Please design the pin on which a centrifuge lid turns. It passes through four 6 mm holes in 3 mm steel. Measured from the middle plane, the lid's ears lie from 70 to 73 mm on each side, and the fixed arms from 73.5 to 76.5 mm. Between the ears it also passes through spring coils with an 8 mm bore.

The lid swings 98.5 degrees, many times a day, for years. Someone pushing the open lid backward loads each side with 400 N, the ear against the arm. The pin goes in from one side, after lid and spring are in place, and must not wander out. Service staff must be able to remove it. Its ends must stay within 85 mm of the middle. Spilled samples and cleaning agents can reach it. We need 3,000 a year.

A straight pin with a removable stop at each end can be slid in from either side. It is 5.8 mm in diameter, which leaves 0.2 mm of play in the holes and passes easily through the coils.

The load acts between the middles of ear and arm, 3.5 mm apart. That bends the pin with 400 × 3.5 / 19.2 mm³ = 73 MPa, well under the yield stress of stainless steel 303. This grade resists mild cleaning agents, though chlorine bleach can pit it, and turns freely, which suits a part that is all lathe work.

Grooves 0.75 mm wide and 4 mm in root diameter take standard DIN 6799 clips. They start 76.8 mm from the middle, 0.3 mm outside the arms, so the clips hold the pin without binding. The grooves lie outside the loaded length and do not weaken it. The pin is 160 mm long, with 0.5 mm chamfers to lead it through the four holes.

The part in CadQuery (millimetres):

```python
"""Hinge rod."""

import cadquery as cq

ROD_D = 5.8
ROD_HALF, CLIP_X, CLIP_GROOVE = 80, 76.8, (4, 0.75)  # groove for DIN 6799 4

(root, width), r = CLIP_GROOVE, ROD_D / 2
half = [
    (r, CLIP_X),
    (root / 2, CLIP_X),
    (root / 2, CLIP_X + width),
    (r, CLIP_X + width),
    (r, ROD_HALF - 0.5),
    (r - 0.5, ROD_HALF),
    (0, ROD_HALF),
]

result = (
    cq.Workplane("XZ")
    .polyline([*half, *((x, -z) for x, z in half[::-1])])
    .close()
    .revolve(360, (0, 0, 0), (0, 1, 0))
)
```
